A servo motor's rear end holds the floating bearing, resolver and wiring. Stations run rearward from its joint with the stator housing.

- Joint: housing bore 140 mm, 7.3 deep; M6 threads at (±70, ±41.5) mm; 4 mm dowel at (41.5, -70).
- Winding head: 93 mm inside, 126.4 mm outside, to station 7.5 with its switches and splice; leads go rearward.
- Steel bearing sleeve, 57 mm outside and 19.5 long, from station 1.5; it must grip at 100 C.
- Resolver, 53 mm across, seated at 24; three M3 clamp screws on a 62 mm circle.
- Two receptacles on one side: bodies through 29 and 23 mm holes, M3 screws on 32 and 27.5 mm squares.
- Rear, at 66.3: 130.15 to 130.20 mm register for an encoder adapter; cover with three M5 screws on 140 mm.
- M4 threads for an earth lug and a lead clip.
- Bearing load about 210 N, coolant spray, 2,000 a year.

One casting has to line up the bearing, resolver and encoder register, so all three are turned in the same piece. The loads are small and the shape is deep, which suits aluminium A356 in a gravity die at 2,000 a year. Draft is 0.5 degrees outside and 2 degrees on the room walls. The rails are thick at their roots and need risers.

A 6 mm wall parts the winding room from the resolver room. A 16 mm window in it passes the leads. The sleeve's seat is 56.92 mm, 0.08 mm under the sleeve; at 100 C the aluminium outgrows the steel by about 0.05 mm, so a grip remains.

The M6 heads sit deep in the rails at station 25, which keeps the screws to 40 mm. One side is milled flat for both receptacles. At the rear, a recess 1 mm deep sets the cover gasket's squeeze.

CAD program (build123d, mm):

```python
"""Rear housing. z = 0 is its joint with the stator housing, and Z runs rearward.

HOUSING_AT, REAR_AT, REAR_BEARING_AT, RESOLVER_AT and CONNECTOR_AT are measured from the face of the motor's front flange, 241.5 mm ahead of that joint.
"""

import functools
import math
from build123d import *

BELL_LENGTH, HOUSING_LENGTH, REAR_LENGTH = 45.5, 196, 64.5
HOUSING_AT = BELL_LENGTH
REAR_AT = HOUSING_AT + HOUSING_LENGTH
GROOVES = 9
GROOVE_PITCH = 7.8
GROOVE_OFFSETS = [GROOVE_PITCH * (k - GROOVES // 2) for k in range(GROOVES)]
SIDES = (0, 90, 180, 270)
TIE_OUT, TIE_SIDE = 70, 41.5  # the middle of a rail
REAR_TIES = [(sx * TIE_OUT, sy * TIE_SIDE) for sx in (1, -1) for sy in (1, -1)]
REAR_TIE_SEAT = 25
REAR_TIE_BORE = 11
REAR_DOWEL = (TIE_SIDE, -TIE_OUT)
DOWEL_DEPTH = 8
DOWEL_LOOSE = 4.2
SPIGOT_D, SPIGOT_LENGTH, SPIGOT_BORE = 140, 7, 131
FRONT_SPIGOT_PLAY, REAR_SPIGOT_PLAY = 0.02, 0.05  # they set the bearings in line; the shrunk-in stator opens the front seat and closes the rear one
O_RING_GROOVE_D = 137
O_RING_GROOVE_WIDTH = 2.65
O_RING_LAND = 1.85
LEAD_IN = 0.5
COVER_THREAD = 14.5
M3_THREAD = 7.5
BOSS_THREAD = 9
TAP_DRILL = {3: 2.5, 4: 3.3, 5: 4.2, 6: 5, 8: 6.8}
PITCH = {3: 0.5, 4: 0.7, 5: 0.8, 6: 1, 8: 1.25}
CLEARANCE = {3: 3.4, 4: 4.5, 5: 5.5, 6: 6.6, 8: 9}
REAR_HALF, REAR_RAIL, REAR_RELIEF_R, REAR_BARREL_D, REAR_GROOVE_WIDTH, REAR_DRAFT = 80, 49.5, 15, 152, 4, 0.5
PAD_HEIGHT = 79.2
REGISTER_D = 130.15
REGISTER_DEPTH = 6
COVER_SEAT_D, COVER_SEAT_HEIGHT = 149.6, 1.8
REAR_WALL_AT, REAR_WALL, REAR_HUB_D, REAR_ROOM_D = 19.5, 6, 72, 128
REAR_BEARING, REAR_BEARING_AT = (25, 52, 15), 243  # 6205
SLEEVE_D, SLEEVE_FLOOR, SLEEVE_SHRINK = 57, 1.5, 0.08  # the steel cup in which that bearing floats; it still grips when hot
WAVE_ROOM = 3
REAR_WEB_BORE = 42
WINDOW_R, WINDOW_ANGLE, WINDOW_D = 51, -20, 16  # the leads' way through the bearing wall
EARTH_R, EARTH_ANGLE, CLIP_R, CLIP_ANGLE = 50.5, -60, 46.5, 15  # bosses for the earth lug and the lead clip
BOSS_D, BOSS_HEIGHT = 14, 8
COVER_SCREW_CIRCLE = 140
COVER_SCREW_ANGLES = (30, 150, 270)
GASKET_RECESS_D, GASKET_RECESS = 137, 1  # it sets the squeeze; outside it the cover bears on metal, under its screws
CONNECTOR_AT = 282.2
POWER = dict(across=26, shell=35, flange=40, pitch=32, hole=29, insert=25, circle=17, pin=2.4)
SIGNAL = dict(across=-26, shell=28.5, flange=35, pitch=27.5, hole=23, insert=18, circle=12, pin=1.6)
POWER["contacts"] = {"U": 60, "V": 0, "W": -60, "earth": None, "T1": 150, "T2": 210}
SIGNAL["contacts"] = {"R1": 30, "R2": 90, "S1": 150, "S3": 210, "S2": 270, "S4": 330}
CONNECTOR_HOLE_DEPTH = 33
RESOLVER_AT = 265.5
RESOLVER_D = 53
RESOLVER_SEAT = 4.5
CLEAT_CIRCLE = 62
CLEAT_ANGLES = (30, 150, 270)


def tan(degrees):
    return math.tan(math.radians(degrees))


def polar(radius, degrees):
    return radius * math.cos(math.radians(degrees)), radius * math.sin(math.radians(degrees))


def corners(points):
    """For each point (x, y) or (x, y, radius) of a closed outline: where its rounding starts, its middle and its end."""
    found = []
    for before, point, after in zip([points[-1], *points], points, [*points[1:], points[0]]):
        here = Vector(*point[:2])
        back, on = (Vector(*before[:2]) - here).normalized(), (Vector(*after[:2]) - here).normalized()
        radius, half = point[2] if len(point) == 3 else 0, math.acos(max(-1, back.dot(on))) / 2
        middle = here + (back + on).normalized() * (radius / math.sin(half) - radius) if radius else here
        found.append((here + back * (radius / math.tan(half)), middle, here + on * (radius / math.tan(half))))
    return found


def outline(points, plane=Plane.XY):
    """A face through points (x, y) or (x, y, corner radius)."""
    bends, edges = corners(points), []
    for (start, middle, end), following in zip(bends, [*bends[1:], bends[0]]):
        if start != end:
            edges.append(Edge.make_three_point_arc(start, middle, end))
        if end != following[0]:
            edges.append(Edge.make_line(end, following[0]))
    return plane * Face(Wire(edges))


def half_section(points):
    """The half section of a round piece, through points (radius, z)."""
    return outline(points, Plane.XZ)


def drill_section(d, depth, tap_depth=0):
    """Half section of a blind hole from z = 0 down, with the drill's point; a thread is drawn at its major diameter."""
    r = (TAP_DRILL[d] if tap_depth else d) / 2
    mouth = [(d / 2, 0), (d / 2, -tap_depth), (r, -tap_depth)] if tap_depth else [(r, 0)]
    return half_section([(0, 0), *mouth, (r, -depth), (0, -depth - r / tan(59))])


@functools.cache
def blind_hole(d, depth, tap_depth=0):
    with BuildPart() as hole:
        revolve(drill_section(d, depth, tap_depth), Axis.Z)
    return hole.part


def tapped_hole(d, tap_depth):
    """The drill goes three pitches deeper than the thread."""
    return blind_hole(d, tap_depth + 3 * PITCH[d], tap_depth)


def facing(point, normal):
    """The place of a hole or screw whose mouth is at point and looks along normal."""
    return Plane(origin=point, z_dir=normal).location


def on_side(angle, out, z, side=0):
    """The same on one of the four sides."""
    return Rot(0, 0, angle) * Location((out, side, z), (0, 90, 0))


def finned_points(half, rail, relief_r, barrel_d, groove, root_r, tip_r, finned=SIDES, inset=0):
    """Round barrel with two rails on each side and fins between them; inset is what the draft has taken off all round."""
    half, rail, barrel, points = half - inset, rail - inset, barrel_d / 2 - inset, []
    for side in SIDES:
        row = [(half, -rail, tip_r - inset)]
        for offset in GROOVE_OFFSETS if side in finned else ():
            low, high = offset - groove / 2 - inset, offset + groove / 2 + inset
            row += [(half, low, tip_r - inset), (math.sqrt(barrel ** 2 - low ** 2), low, root_r + inset),
                    (math.sqrt(barrel ** 2 - high ** 2), high, root_r + inset), (half, high, tip_r - inset)]
        row += [(half, rail, tip_r - inset), (rail, rail, relief_r + inset)]
        c, s = polar(1, side)
        points += [(x * c - y * s, x * s + y * c, radius) for x, y, radius in row]
    return points


def spigot_points(face, way):
    """The outside of a spigot with its O-ring groove, from the joint face to the tip; way along z is +1 on the bell, -1 at the rear."""
    r, groove = (SPIGOT_D - (FRONT_SPIGOT_PLAY if way > 0 else REAR_SPIGOT_PLAY)) / 2, O_RING_GROOVE_D / 2
    steps = [(r, 0), (r, O_RING_LAND), (groove, O_RING_LAND), (groove, O_RING_LAND + O_RING_GROOVE_WIDTH),
             (r, O_RING_LAND + O_RING_GROOVE_WIDTH), (r, SPIGOT_LENGTH - LEAD_IN), (r - LEAD_IN, SPIGOT_LENGTH)]
    return [(radius, face + way * z) for radius, z in steps]


REAR_HUB_START = REAR_BEARING_AT - REAR_AT
SLEEVE_LENGTH = REAR_BEARING[2] + WAVE_ROOM + SLEEVE_FLOOR
SLEEVE_SEAT, SLEEVE_END = (SLEEVE_D - SLEEVE_SHRINK) / 2, REAR_HUB_START + SLEEVE_LENGTH
REAR_HUB_END = RESOLVER_AT - REAR_AT + RESOLVER_SEAT
REAR_TOP = REAR_LENGTH + COVER_SEAT_HEIGHT
WINDOW, EARTH, CLIP = polar(WINDOW_R, WINDOW_ANGLE), polar(EARTH_R, EARTH_ANGLE), polar(CLIP_R, CLIP_ANGLE)
BOSSES, BOSS_TOP = (EARTH, CLIP), REAR_WALL_AT + REAR_WALL + BOSS_HEIGHT
REAR_BORE = [(SLEEVE_SEAT + LEAD_IN, REAR_HUB_START), (SLEEVE_SEAT, REAR_HUB_START + LEAD_IN),
             (SLEEVE_SEAT, SLEEVE_END), (REAR_WEB_BORE / 2, SLEEVE_END), (REAR_WEB_BORE / 2, RESOLVER_AT - REAR_AT),
             (RESOLVER_D / 2 + 0.02, RESOLVER_AT - REAR_AT), (RESOLVER_D / 2 + 0.02, REAR_HUB_END - LEAD_IN), (RESOLVER_D / 2 + LEAD_IN, REAR_HUB_END)]
REGISTER = [(REAR_ROOM_D / 2 - 1, REAR_TOP - REGISTER_DEPTH), (REGISTER_D / 2, REAR_TOP - REGISTER_DEPTH), (REGISTER_D / 2, REAR_TOP - GASKET_RECESS - 0.3),
            (REGISTER_D / 2 + 0.3, REAR_TOP - GASKET_RECESS), (GASKET_RECESS_D / 2, REAR_TOP - GASKET_RECESS), (GASKET_RECESS_D / 2, REAR_TOP)]
COVER_SCREWS = [polar(COVER_SCREW_CIRCLE / 2, angle) for angle in COVER_SCREW_ANGLES]
CLEATS = [polar(CLEAT_CIRCLE / 2, angle) for angle in CLEAT_ANGLES]


def connector_screws(size):
    """(across, distance from the front flange's face) of a receptacle's four screws."""
    return [(size["across"] + a * size["pitch"] / 2, CONNECTOR_AT + b * size["pitch"] / 2) for a in (1, -1) for b in (1, -1)]


def rear_outside(front=0, back=REAR_LENGTH):
    """Rails, fins and the connector pad as cast, drafted from the joint face."""
    with BuildPart() as rear:
        for z in (front, back):
            with BuildSketch(Plane.XY.offset(z)):
                add(outline(finned_points(REAR_HALF, REAR_RAIL, REAR_RELIEF_R, REAR_BARREL_D, REAR_GROOVE_WIDTH,
                                          root_r=1, tip_r=1.1, finned=(0, 180, 270), inset=z * tan(REAR_DRAFT))))
        loft(ruled=True)
    return rear.part


def rear_winding_room(hub_start=REAR_HUB_START):
    """The cast room for the winding head, round the bearing hub."""
    rim, hub, end = SPIGOT_BORE / 2, REAR_HUB_D / 2, -SPIGOT_LENGTH - 5
    with BuildPart() as room:
        revolve(half_section([(0, end), (0, hub_start), (hub - (REAR_WALL_AT - hub_start) * tan(3), hub_start), (hub, REAR_WALL_AT, 2),
                              (rim - REAR_WALL_AT * tan(2), REAR_WALL_AT, 1.5), (rim - end * tan(2), end)]), Axis.Z)
    return room.part


def rear_resolver_room(hub_end=REAR_HUB_END, boss_top=BOSS_TOP):
    """The cast room for resolver and leads, with the bosses for earth lug and lead clip."""
    rim, hub, floor, end = REAR_ROOM_D / 2, REAR_HUB_D / 2, REAR_WALL_AT + REAR_WALL, REAR_TOP + 5
    with BuildPart() as room:
        revolve(half_section([(0, end), (0, hub_end), (hub - (hub_end - floor) * tan(3), hub_end), (hub, floor, 1.5),
                              (rim - (REAR_TOP - floor) * tan(2), floor, 1.5), (rim + (end - REAR_TOP) * tan(2), end)]), Axis.Z)
        with BuildSketch(Plane.XY.offset(floor - 1)):
            with Locations(*BOSSES):
                Circle(BOSS_D / 2)
        extrude(amount=boss_top - floor + 1, taper=3, mode=Mode.SUBTRACT)
    return room.part


with BuildPart() as rear:
    add(rear_outside())
    revolve(half_section([(0, 0), *spigot_points(0, -1), (0, -SPIGOT_LENGTH)]), Axis.Z)
    with Locations((0, 0, REAR_LENGTH)):
        Cylinder(COVER_SEAT_D / 2, COVER_SEAT_HEIGHT, align=(Align.CENTER, Align.CENTER, Align.MIN))
    split(bisect_by=Plane.XZ.offset(-PAD_HEIGHT))
    add(rear_winding_room(), mode=Mode.SUBTRACT)
    add(rear_resolver_room(), mode=Mode.SUBTRACT)
    revolve(half_section([(0, REAR_HUB_START), *REAR_BORE, (0, REAR_HUB_END)]), Axis.Z, mode=Mode.SUBTRACT)
    revolve(half_section([*REGISTER, (REGISTER[0][0], REAR_TOP)]), Axis.Z, mode=Mode.SUBTRACT)
    with Locations(*[(x, y, REAR_LENGTH) for x, y in REAR_TIES]):
        CounterBoreHole(CLEARANCE[6] / 2, REAR_TIE_BORE / 2, REAR_LENGTH - REAR_TIE_SEAT, REAR_LENGTH + 1)
    with Locations(facing((*REAR_DOWEL, 0), (0, 0, -1))):
        add(blind_hole(DOWEL_LOOSE, DOWEL_DEPTH), mode=Mode.SUBTRACT)
    with Locations(*[(x, y, REAR_TOP) for x, y in COVER_SCREWS]):
        add(tapped_hole(5, COVER_THREAD), mode=Mode.SUBTRACT)
    with Locations(*[(x, y, REAR_HUB_END) for x, y in CLEATS]):
        add(tapped_hole(3, M3_THREAD), mode=Mode.SUBTRACT)
    with Locations(*[(x, y, BOSS_TOP) for x, y in BOSSES]):
        add(tapped_hole(4, BOSS_THREAD), mode=Mode.SUBTRACT)
    with Locations((*WINDOW, REAR_WALL_AT + REAR_WALL / 2)):
        Cylinder(WINDOW_D / 2, REAR_WALL + 2, mode=Mode.SUBTRACT)
    # the pad: a hole and four tapped holes for each receptacle
    for size in (POWER, SIGNAL):
        with Locations(on_side(90, PAD_HEIGHT, CONNECTOR_AT - REAR_AT, -size["across"])):
            Hole(size["hole"] / 2, CONNECTOR_HOLE_DEPTH)
        with Locations(*[on_side(90, PAD_HEIGHT, z - REAR_AT, -x) for x, z in connector_screws(size)]):
            add(tapped_hole(3, M3_THREAD), mode=Mode.SUBTRACT)

result = rear.part
```
